Needed: the piece that joins a powered pivot axis to an upright frame bar on a flying camera, and that can be slid along the bar for balancing.

- Bar: 35 mm square aluminium tube, which must not be drilled.
- Axis: square to the bar's face. Its flange seats 12.5 mm off that face and has a 17 mm spigot, 12 mm long, and six M5 threads, 5 mm deep, on a 30 mm circle.
- Two straps, 14 mm wide, pass round the bar 31 mm above and below the axis. Each brings two M4 screws, 23.5 mm either side of the bar's centre line.
- An 8 mm stop dowel stands 30 mm above the axis; a 6 mm locking pin enters 30 mm below it.
- Peak torque 59 N m, also against the stop.
- Outdoors; twenty a year.

The piece is a plate that fills the 12.5 mm between bar and flange. I mill it from 6061-T6 and bore it in the same job, since twenty a year pay for no casting.

The M5 heads must not touch the bar, so they are sunk 5.5 mm from behind. That leaves 7 mm under each head, and an M5 x 12 screw fills the flange's 5 mm of thread. The 17 mm bore goes right through; the spigot stops 0.5 mm short of the bar.

The torque becomes a pair of forces at the straps: 59 / 0.062 = 0.95 kN each. Only there does the plate need its full 55 mm width, in two bands 14 mm high with the M4 threads. Between them it narrows to 44 mm with rounded corners.

At the stop, 59 / 0.03 = 2 kN comes on the dowel, whose 8 mm hole uses the plate's whole thickness. The locking pin has a 6.2 mm hole.

The model, in build123d:

```python
"""Bar clamp. Carries a trunnion or a drive's output on z = 0; two straps draw it against the side bar."""

from math import cos, radians, sin
from build123d import *

CLEAR = {3: 3.4, 4: 4.5, 5: 5.5, 6: 6.6, 16: 16.5}
COUNTERBORE = {4: 8, 5: 9.5, 6: 11}
LEAD_IN = 0.5
CLAMP_THICK = 12.5
CLAMP_WIDTH = 55
CLAMP_WAIST = 44
CLAMP_HEIGHT = 76
CLAMP_BAND = 14
CLAMP_SCREW_X, CLAMP_SCREW_Y = 23.5, (CLAMP_HEIGHT - CLAMP_BAND) / 2
FLANGE_CIRCLE = 30
FLANGE_PILOT = 17
STOP_RADIUS = 30
STOP_PIN = 8
LOCK_AT = (0, -30)
LOCK_HOLE = 6.2
DOWN = (Align.CENTER, Align.CENTER, Align.MAX)


def level(z, facing=1):
    """The plane at height z, facing up or down."""
    return Plane((0, 0, z), (1, 0, 0), (0, 0, facing))


def polar(radius, angle):
    return radius * cos(radians(angle)), radius * sin(radians(angle))


def bolt_circle(diameter, count=4, start=45):
    return [polar(diameter / 2, start + 360 * k / count) for k in range(count)]


def corners(x, y, about=(0, 0)):
    return [(about[0] + a * x, about[1] + b * y) for a, b in ((1, 1), (-1, 1), (-1, -1), (1, -1))]


def holes(face, points, d, depth):
    with Locations(face), Locations(*points):
        Cylinder(d / 2, depth, align=DOWN, mode=Mode.SUBTRACT)


def counterbored(face, points, m, sunk, depth):
    holes(face, points, COUNTERBORE[m], sunk)
    holes(face, points, CLEAR[m], depth)


def seat(face, d, depth, at=(0, 0)):
    """A bore with a lead-in at its mouth."""
    holes(face, [at], d, depth)
    with Locations(face), Locations(at):
        Cone(d / 2, d / 2 + LEAD_IN, LEAD_IN, align=DOWN, mode=Mode.SUBTRACT)


FLANGE_SCREWS = bolt_circle(FLANGE_CIRCLE, 6, 0)


def pierce(points, d):
    with Locations(*points):
        Circle(d / 2, mode=Mode.SUBTRACT)


CLAMP_SCREWS = corners(CLAMP_SCREW_X, CLAMP_SCREW_Y)

with BuildPart() as part:
    with BuildSketch():
        RectangleRounded(CLAMP_WIDTH, CLAMP_HEIGHT, 3)
        with GridLocations(CLAMP_WAIST + CLAMP_WIDTH, 0, 2, 1):
            RectangleRounded(CLAMP_WIDTH, CLAMP_HEIGHT - 2 * CLAMP_BAND, 9, mode=Mode.SUBTRACT)
        pierce(CLAMP_SCREWS, 4)
    extrude(amount=-CLAMP_THICK)
    seat(level(0), FLANGE_PILOT, CLAMP_THICK)
    counterbored(level(-CLAMP_THICK, -1), FLANGE_SCREWS, 5, CLAMP_THICK - 7, CLAMP_THICK)
    holes(level(0), [(0, STOP_RADIUS)], STOP_PIN, CLAMP_THICK)
    holes(level(0), [LOCK_AT], LOCK_HOLE, CLAMP_THICK)

result = part.part
```
